- When a two-syringe pump draws, this part pulls the plungers back by their heads.
- Datum: deck and centre line.
- Syringes: laid in from above. Barrels of 8 to 30 mm rest in 90° seats whose roots lie 31 to each side and 14 up. Heads are at least as wide as the barrel.
- Pusher: 100 mm wide, behind the heads. One M4 stud, on centre and 35 up, draws the bracket toward it.
- Guide pins: two, with 3.98 mm spigots, 45.5 to each side and 21.5 up.
- Passing through, 12 up: the 7.94 mm screw on centre and 6 mm rods 43 to each side.
- Load: 178 N, normally 89 on each head. With unequal heads the thicker one takes it all.
- The front meets a flat plate at the end of travel.
- Splashes, 70% ethanol.
- 600 a year.

A flat plate does the whole job: 2.28 mm sheet, cut by laser, with only the pins' 4 mm holes drilled for their close fit.

- **Material:** if one head takes all 178 N, each pin resists half the tilt, and the 10.3 mm of height left between head notch and rod notch see 178 x 31 / 2 / (10.3 x 2.28² / 6) = 310 MPa. Common 304 yields at about 210; aged 17-4PH holds over 700. Both stand ethanol.
- **Head notches:** 90° like the seats, but their flanks meet at 16 mm, 2 higher. They catch any head wider than the barrel less 2.8 mm, and a thinner neck passes. They are open at the top, so syringes drop in.
- **Lower notches:** 8 mm wide for the rods and 11 for the screw, which leaves 1 and 1.5 mm to each side. They run out at the lower edge, so the bracket lifts off over rods and screw.
- **Finish:** tumbled, as hands reach in here, then blackened after the stud and pins are welded.

The model, in build123d:

```python
"""Plunger bracket."""

from build123d import *

AXIS_H = 12
VEE_Y = 31
ROD_Y = 43
PUSHER_HALF = 50
PLATE = 2.28
GUIDE_Y = 45.5
GUIDE_H = 21.5
SPIGOT_HOLE = 4
CATCH_LOW, CATCH_H, CATCH_VEE, CATCH_EAR = 2, 43, 16, 4  # its notches follow the seats, to catch both large and small heads
ROD_GAP = 8
SCREW_GAP = 11


def passages():
    """Three notches from below, by which a bracket clears the rods and the screw."""
    with BuildSketch() as notches:
        for y, gap in (-ROD_Y, ROD_GAP), (0, SCREW_GAP), (ROD_Y, ROD_GAP):
            with Locations((y, 0)):
                SlotCenterToCenter(2 * AXIS_H, gap, rotation=90)
    return notches.sketch


ear = PUSHER_HALF - CATCH_EAR
half = [(PUSHER_HALF, CATCH_LOW), (PUSHER_HALF, CATCH_H), (ear, CATCH_H), (ear, CATCH_VEE + ear - VEE_Y), (VEE_Y, CATCH_VEE),
        (VEE_Y - CATCH_H + CATCH_VEE, CATCH_H)]
with BuildPart() as bracket:
    with BuildSketch(Plane.YZ) as face:  # two notches pass the plungers' necks and catch their heads
        Polygon(*half, *[(-y, z) for y, z in reversed(half)], align=None)
        fillet(face.vertices().group_by(Axis.Y)[-1], 1.5)
        fillet(face.vertices().group_by(Axis.Y)[1], 1)
        add(passages(), mode=Mode.SUBTRACT)
        with Locations((-GUIDE_Y, GUIDE_H), (GUIDE_Y, GUIDE_H)):
            Circle(SPIGOT_HOLE / 2, mode=Mode.SUBTRACT)
    extrude(amount=PLATE)

result = bracket.part
```
